Design the link between a picking arm's forearm rod and the servo that tilts its hand. Distances run along the rod from the shoulder of its tip.

- Rod tip: 12.96 mm across, 21 long, with M3 threads at 9 and 17 on one side.
- A clear trim sleeve, bore 20, covers the first 22 mm. Two 6 mm holes in its side, over the rod's threads, pass the screws and their heads.
- Servo: case 40.4 × 20, its length along the rod and its middle at 61.9. Screws at 37.15 and 86.65, ±5 across. The ears seat 1.5 mm off the rod's axis.
- Tilt axis: at 72, square to the servo's seat. The hand's fork swings ±85° about it, and its back passes 25 mm from the axis.

Worst load: 61 N on the hand, 106 mm beyond the tilt axis and parallel to it. Damp air; five a year.

The worst load bends the servo's seat the weak way, so round socket and flat seat should be one piece, with no joint between them. I turn it from 6061-T6 bar, ream the socket, and mill the seat.

The socket is 13 mm and 22 deep, and takes the whole round tip. Outside it is 19.9 mm, to pass the trim sleeve. From there a cone widens to a plate 36 mm wide and 5 thick, with 3 mm fillets at its root.

The servo's window, 41.4 × 21, leaves 7.5 mm on each side. There the load acts 137 mm away: 8.3 N m on 15 × 5² / 6 = 62.5 mm³ is 134 MPa, against a yield of about 240.

The plate ends 20 mm beyond the tilt axis. Square corners would reach 26.9 mm and hit the fork's back at 25. With 10 mm radii they reach 22.8.

The part in CadQuery (millimetres):

```python
"""Wrist bracket."""

import math
import cadquery as cq

CLEAR = {1.6: 1.8, 2: 2.4, 3: 3.4, 4: 4.5, 5: 5.5, 6: 6.6}
LEAD_IN = 0.5
SERVO_MID = -10.1
SERVO_HOLES = [(SERVO_MID + x * 49.5 / 2, y * 5) for x in (-1, 1) for y in (-1, 1)]
SERVO_WINDOW = (41.4, 21)
ACCESS_D = 6
SERVO_POCKET_R = 2.5
WRIST_HUB_X = 98
WRIST_HUB_L = 22
WRIST_X, WRIST_BRACKET_W, WRIST_EARS = 170, 36, 1.5  # WRIST_EARS: the servo's seat, off the forearm's axis
WRIST_SOCKET, WRIST_BOSS, WRIST_BRACKET_T, WRIST_FILLET = 13, 20, 5, 3
WRIST_FLATS, WRIST_END, WRIST_SCREWS, WRIST_SCREW_SEAT = 125, 190, (107, 115), 9  # along the forearm; the heads, off its axis
UP = (0, 0, 1)
BACK = (-1, 0, 0)


def drill_point(r):
    return r / math.tan(math.radians(59))


WRIST_ROOT = WRIST_HUB_X + WRIST_HUB_L
WRIST_SERVO = cq.Plane(origin=(-WRIST_EARS, 0, WRIST_X), xDir=UP, normal=BACK)
WRIST_FACES = {1: WRIST_BRACKET_T - WRIST_EARS, -1: WRIST_EARS}  # off the axis, toward +x and -x


def make_wrist_bracket():
    """Holds the wrist's pitch servo, and takes the rod's whole round tip in its socket; z runs along the forearm,
    and the shoulder of the rod's tip is at z = 98.
    The worst load, 61 N on the hand, gives 60 MPa at the root and 135 beside the window."""
    socket_r, boss_r = WRIST_SOCKET / 2, WRIST_BOSS / 2 - 0.05
    bracket = (
        cq.Workplane("XZ")
        .moveTo(0, WRIST_ROOT + drill_point(socket_r))
        .lineTo(socket_r, WRIST_ROOT)
        .lineTo(socket_r, WRIST_HUB_X + 0.3)
        .lineTo(socket_r + 0.3, WRIST_HUB_X)
        .lineTo(boss_r - LEAD_IN, WRIST_HUB_X)
        .lineTo(boss_r, WRIST_HUB_X + LEAD_IN)
        .lineTo(boss_r, WRIST_ROOT)
        .lineTo(WRIST_BRACKET_W / 2, WRIST_FLATS + WRIST_FILLET)
        .lineTo(WRIST_BRACKET_W / 2, WRIST_END - 10)
        .tangentArcPoint((WRIST_BRACKET_W / 2 - 10, WRIST_END), relative=False)
        .lineTo(0, WRIST_END)
        .close()
        .revolve(360, (0, 0), (0, 1))
    )

    for side, face in WRIST_FACES.items():
        flat = (
            cq.Workplane("XZ")
            .moveTo(side * face, WRIST_END + 1)
            .lineTo(side * face, WRIST_FLATS + WRIST_FILLET)
            .tangentArcPoint((side * (face + WRIST_FILLET), WRIST_FLATS), relative=False)
            .lineTo(side * WRIST_BRACKET_W, WRIST_FLATS)
            .lineTo(side * WRIST_BRACKET_W, WRIST_END + 1)
            .close()
            .extrude(WRIST_BRACKET_W, both=True)
        )
        bracket = bracket.cut(flat)

    servo_window = (
        cq.Workplane(WRIST_SERVO)
        .center(SERVO_MID, 0)
        .rect(*SERVO_WINDOW)
        .extrude(-WRIST_BRACKET_T)
        .edges("|X")
        .fillet(SERVO_POCKET_R)
    )

    return (
        bracket.cut(servo_window)
        # threads, plain at their major diameter
        .copyWorkplane(cq.Workplane(WRIST_SERVO))
        .pushPoints(SERVO_HOLES)
        .hole(3, WRIST_BRACKET_T)
        .copyWorkplane(cq.Workplane("YZ", origin=(WRIST_BOSS / 2, 0, 0)))
        .pushPoints([(0, z) for z in WRIST_SCREWS])
        .cboreHole(CLEAR[3], ACCESS_D, WRIST_BOSS / 2 - WRIST_SCREW_SEAT, WRIST_BOSS / 2)
    )


result = make_wrist_bracket()
```
